- Holds a boxed loudspeaker beside a monitor, facing outward to a grille in the robot's flank.
- Datum: the monitor's upright middle line and the back of its rim.
- Monitor: two M4 threads, 124 mm out from the middle line and 70 mm apart along it. A raised box on its back ends 110 mm out.
- Loudspeaker: 150 x 60 x 32 mm, 0.21 kg. Its back must stand 144 mm out, with its centre 55 mm behind the rim and level with the middle of the two threads. The 3 mm flange has four 3.4 mm holes, 90 mm along the monitor by 78 mm across. Its lead leaves the middle of the back.
- Load: its weight and its own vibration.
- 120 a year, one for each side; the same piece should serve both.

The loudspeaker stands square to the monitor's back, so an L with one bend is enough. I use 3.04 mm aluminium, which takes an M3 thread of six turns; the speaker's four screws then need no nuts in the narrow gap.

The leg is 100 mm wide and 102 mm high. That leaves 5 mm beyond the screws' centres along the monitor, and 8 mm at the top. The foot is 32 mm deep and ends 2 mm short of the monitor's raised box. Its two M4 holes lie 20 mm in from the leg's outer face.

A 50 mm hole behind the speaker lets the lead out. The piece is symmetrical about its middle, so turning it round gives the other side, and one drawing covers both.

CAD program (FreeCAD, mm):

```python
"""Speaker bracket. Its foot lies on the display's back; its leg, on x = 0, holds a speaker behind the grille, clear of the shell."""

import math
import FreeCAD as App
import Part
from FreeCAD import Vector


def sin(degrees):
    return math.sin(math.radians(degrees))


def cos(degrees):
    return math.cos(math.radians(degrees))


THICK, PLATE, SHEET, THIN = 6.35, 4.76, 3.04, 1.9
BEND_R = {THICK: 9, PLATE: 5, SHEET: 3.2, THIN: 2}
CLEAR = {2.5: 2.9, 3: 3.4, 4: 4.5, 5: 5.5, 6: 6.6, 8: 9, 12: 13}
SIDES = (-1, 1)  # each way from the piece's middle, along the monitor
LEAN = 20
FACE_X = -148
FACE_Z = 999
DISPLAY_RIM = 28
GRILLE_AT = (-135, 793)
SPEAKER_HOLES = (90, 78)
SPEAKER_BRACKET, SPEAKER_FEET, SPEAKER_WAY_D = (32, 102, 100), (20, 70), 50  # foot, leg, width; from the leg, apart

FACE = Vector(-cos(LEAN), 0, sin(LEAN))
BEHIND_GRILLE = FACE.dot(Vector(GRILLE_AT[0] - FACE_X, 0, GRILLE_AT[1] - FACE_Z))
SPEAKER_SEAT = Vector(0, 0, round(-BEHIND_GRILLE) - DISPLAY_RIM)
SPEAKER_BRACKET_HOLES = [Vector(-SPEAKER_FEET[0], s * SPEAKER_FEET[1] / 2, 0) for s in SIDES]


def grid(dy, dz):
    return [Vector(0, sy * dy / 2, sz * dz / 2) for sy in SIDES for sz in SIDES]


def holes(places, d, way):
    """Holes through the sheet, from each place on its outer face along way."""
    return [Part.makeCylinder(d / 2, SHEET + 2, place - way, way) for place in places]


def bent(foot, leg, t, width):
    """A strip of sheet, bent from the foot up into the leg, and width wide about y = 0."""
    inner = BEND_R[t]
    outer = inner + t
    y = -width / 2

    def at(x, z):
        return Vector(x, y, z)

    def bend(r):
        """The middle of the bend at radius r."""
        return at(-outer + r * cos(45), outer - r * sin(45))

    edges = [
        Part.LineSegment(at(-foot, 0), at(-outer, 0)),
        Part.Arc(at(-outer, 0), bend(outer), at(0, outer)),
        Part.LineSegment(at(0, outer), at(0, leg)),
        Part.LineSegment(at(0, leg), at(-t, leg)),
        Part.LineSegment(at(-t, leg), at(-t, outer)),
        Part.Arc(at(-t, outer), bend(inner), at(-outer, t)),
        Part.LineSegment(at(-outer, t), at(-foot, t)),
        Part.LineSegment(at(-foot, t), at(-foot, 0)),
    ]
    strip = Part.Face(Part.Wire([edge.toShape() for edge in edges]))
    return strip.extrude(Vector(0, width, 0))


foot, leg, width = SPEAKER_BRACKET
UP, BACK = Vector(0, 0, 1), Vector(-1, 0, 0)
bracket = bent(foot, leg, SHEET, width)
bracket = bracket.cut(
    holes(SPEAKER_BRACKET_HOLES, CLEAR[4], UP)
    + holes([SPEAKER_SEAT + place for place in grid(*SPEAKER_HOLES)], 3, BACK)
    + holes([SPEAKER_SEAT], SPEAKER_WAY_D, BACK)
)

result = bracket
Part.show(result)
```
